A removable battery has a cap screwed to each end of its case, and each joint needs a seal against rain and hose water. That makes 4,000 a year.

Measured from the middle of the end face, the case is 148 mm wide and 89 mm high with 5 mm corners. Its top and bottom step in to 41 mm from the middle between x 7.5 and 62 on each side. The case wall is only 2 mm thick.

Six 3.5 mm screws pass through the joint at x 0 and ±69, y ±40. Their ports in the case are open to the inside, so water that follows a screw gets in. With the screws tight, the cap's flange stands 0.85 mm off the case. Battery leads pass through the middle.

A flat joint suits a flat gasket. I cut it from 1 mm silicone sheet with a steel-rule die, which needs no mould. Closing to 0.85 mm squeezes it by 15%. No stop holds the flange at that gap, so the screws' torque must be set on a first case to reach it.

The outside follows the case, steps included, so nothing hangs over the edge. The window is 140 × 70 mm. That leaves a band 4 mm wide at the sides and at least 6 mm along the top and bottom, enough to cover the 2 mm wall and keep the strip in one piece when it is handled.

The screw holes are 2 mm for 3.5 mm screws, so that the silicone grips the thread's root as well as its crest. The root is only about 2.6 mm across, and the 1.3 mm pitch is longer than the 0.85 mm gap. A 3 mm hole would stand 0.2 mm clear of the root all round. Water could then follow the groove into the open ports, and the squeeze can't be relied on to fill it. Over the crest the 2 mm holes stretch by 75%, which silicone sheet stands easily. The screws also hold the gasket in place.

The part in FreeCAD (millimetres):

```python
"""Battery seal."""

import math
import FreeCAD as App
import Part
from FreeCAD import Vector

SIDES = (1, -1)
CASE_HALF = (74, 44.5)
CASE_PANEL = 41
CASE_SCREWS = [(x, s * 40) for x in (-69, 0, 69) for s in SIDES]
SEAL_SHEET = 1


def outline(corners):
    """The lines and arcs through corners (x, y, radius)."""
    points = [Vector(x, y, 0) for x, y, r in corners]
    bends = []
    for k, p in enumerate(points):
        a, b = (p - points[k - 1]).normalize(), (points[(k + 1) % len(points)] - p).normalize()
        r, half = corners[k][2], a.getAngle(b) / 2
        bends.append((p - a * (r * math.tan(half)), p + (b - a).normalize() * (r * (1 / math.cos(half) - 1)), p + b * (r * math.tan(half))))
    edges = []
    for bend, after in zip(bends, bends[1:] + bends[:1]):
        edges.append(Part.Arc(*bend).toShape())
        edges.append(Part.LineSegment(bend[-1], after[0]).toShape())
    return edges


def sketch(corners):
    return Part.Face(Part.Wire(outline(corners)))


def pin(at, d, z0, z1):
    return Part.makeCylinder(d / 2, z1 - z0, Vector(at[0], at[1], z0))


def box(x0, x1, y0, y1, r=0):
    return [(x0, y0, r), (x1, y0, r), (x1, y1, r), (x0, y1, r)]


def both(half):
    """A symmetric outline from its corners on the +x side."""
    return half + [(-c[0], *c[1:]) for c in reversed(half) if c[0]]


def case_outline():
    (w, h), p = CASE_HALF, CASE_PANEL
    top = [(5.5, h, 2), (7.5, p, 1), (w - 12, p, 1), (w - 10, h, 2), (w, h, 5)]
    return both(top + [(x, -y, r) for x, y, r in reversed(top)])


SEAL_HOLE, SEAL_SCREW_HOLE = box(-CASE_HALF[0] + 4, CASE_HALF[0] - 4, -35, 35, 4), 2  # the silicone grips the root of the screws' thread


def make_battery_seal():
    up = Vector(0, 0, SEAL_SHEET)
    seal = sketch(case_outline()).extrude(up).cut(sketch(SEAL_HOLE).extrude(up))
    return seal.cut([pin(at, SEAL_SCREW_HOLE, 0, SEAL_SHEET) for at in CASE_SCREWS])


result = make_battery_seal()
Part.show(result)
```
